A 24 V junction box has to be carried on the flank of a robot's forearm, where a fitter can reach its sockets. Measured from the elbow axis, forward being negative, the forearm offers two M8 seats at x −290 and −190 mm, both on the line from which heights count; each is a round boss 33 mm across. The box weighs 0.45 kg, measures 110 × 90 mm and is held by two M6 screws 76 mm apart, with nuts behind. The carrier must bear a 100 N push from a hand at its edge, as well as coolant mist. Production is 1,000 a year.

Since both seats lie in one plane and the box can stand in that plane too, the part needs no bend: it is a laser-cut sheet of S235, powder coated.

The box sits below the line of the seats, centred at x −205 and height −62. That leaves the M8 screws free above it. The sheet runs down to −157, and a push there is what sets the thickness. With 100 N acting 141 mm below the bosses, and only two strips as wide as the bosses resisting, 4 mm sheet sees 14,100 / (66 × 4² / 6) = 80 N/mm². A push at the lower front corner loads one boss more than the other, and is to be tested.

All outer corners are rounded to 15 mm, because people work beside them. The sheet also has six 22 mm holes in its upper half and a slanted slot near the lower front corner.

The model, in build123d:

```python
"""Side plate, drawn lying flat: x counts from the elbow axis, y is the height, and z = 0 is the face on the bosses."""

import math
from collections import namedtuple
from build123d import *

SIDE_PAD = -172


def grid(us, vs):
    return [(u, v) for u in us for v in vs]


def spots(way, level, points=((0, 0),), turn=0):
    """Places on the face that looks along `way` at `level`. Points give the other two coordinates; z points out of the face."""
    k = "XYZ".index(way[1])
    normal = [(1 if way[0] == "+" else -1) * (i == k) for i in range(3)]
    return [Plane((*p[:k], level, *p[k:]), (0, 1, 0) if k == 0 else (1, 0, 0), normal).location * Rot(0, 0, turn) for p in points]


def outline(points):
    """A face with straight sides; a third number rounds that corner, or chamfers it if negative."""
    corners = []
    for before, p, after in zip(points[-1:] + points, points, points[1:] + points):
        at = Vector(p[:2])
        corners += [at - (Vector(q[:2]) - at).normalized() * p[2] for q in (before, after)] if p[2:] and p[2] < 0 else [at]
    face = Face(Wire.make_polygon(corners))
    for p in points:
        if p[2:] and p[2] > 0:
            face = face.fillet_2d(p[2], [face.vertices().sort_by_distance((*p[:2], 0))[0]])
    return face


def oblong(w, h, r=0, at=(0, 0)):
    return outline([(at[0] + i * w / 2, at[1] + j * h / 2, *([r] if r else [])) for i, j in ((-1, -1), (1, -1), (1, 1), (-1, 1))])


def disc(d, at=(0, 0)):
    return Pos(*at) * Face(Wire.make_circle(d / 2))


def pad(face, z0, z1, places=(Location(),), mode=Mode.ADD, draft=0):
    """Extrudes a face from z0 to z1 at each place."""
    face = Pos(0, 0, z0) * (face if face.normal_at().Z * (z1 - z0) > 0 else -face)
    way = Vector(0, 0, z1 - z0)
    solid = Solid.extrude_taper(face, way, draft) if draft else Solid.extrude(face, way)
    add([place * solid for place in places], mode=mode)


SIDE_FEET = spots("-Y", SIDE_PAD, grid((-290, -190), (0,)))
Sheet = namedtuple("Sheet", "flat t bends radius", defaults=(1,))  # a bend is (start, end, angle); its flange lies on the left and folds up, or down if negative; radius: inside, in thicknesses


def bend_k(radius):
    return 0.38 if radius <= 1 else 0.43 if radius <= 3 else 0.5


def allowance(t, angle=90, radius=1):
    return math.radians(abs(angle)) * t * (radius + bend_k(radius))


def pierced(face, *holes):
    return (face - [disc(d, at) for d, points in holes for at in points]).face()


Crease = namedtuple("Crease", "line length width angle lift move")  # lift: of the bend's axis over the flat; move: folds what lies beyond it


def creases(sheet):
    for a, b, angle in sheet.bends:
        line, width = Plane(Vector(a), Vector(b) - Vector(a), (0, 0, 1)).location, allowance(sheet.t, angle, sheet.radius)
        lift = sheet.t * (sheet.radius + 1 if angle > 0 else -sheet.radius)
        yield Crease(line, math.dist(a, b), width, angle, lift, line * Pos(0, -width / 2, lift) * Rot(angle, 0, 0) * Pos(0, -width / 2, -lift) * line.inverse())


def fold(sheet):
    flat, t, bends = sheet.flat, sheet.t, list(creases(sheet))
    faces = (flat - [bend.line * oblong(bend.length, bend.width, at=(bend.length / 2, 0)) for bend in bends]).faces() if bends else [flat]
    places = [Location() for _ in faces]
    for line, length, width, angle, lift, move in bends:
        parent, child = (next(k for k, face in enumerate(faces) if face.is_inside((line * Pos(length / 2, side * (width / 2 + 0.1))).position)) for side in (-1, 1))
        zone = Solid.revolve(Plane.XZ * oblong(length, t, at=(length / 2, t / 2 - lift)), abs(angle), Axis((0, 0, 0), (angle, 0, 0)))
        add(places[parent] * line * Pos(0, -width / 2, lift) * zone)
        places[child] = places[parent] * move
    for face, place in zip(faces, places):
        pad(face, 0, t, [place])


BRACKET_T = 4
FOOT_HOLES = grid((-38, 38), (0,))


def foot_holes(at):
    return [(at[0] + u, at[1] + v) for u, v in FOOT_HOLES]


JUNCTION_AT = (-205, -62)


def side_plate_sheet():
    flat = outline([(-335, -160, 15), (-140, -128, 15), (-140, 135, 15), (-310, 115, 15)]) - Pos(-292, -112) * Rot(0, 0, 50) * oblong(76, 32, 15)
    return Sheet(pierced(flat, (9, [(p.position.X, p.position.Z) for p in SIDE_FEET]), (7, foot_holes(JUNCTION_AT)), (22, grid((-280, -230, -180), (45, 88)))), BRACKET_T, [])


sheet = side_plate_sheet()

with BuildPart() as part:
    fold(sheet)

result = part.part
```
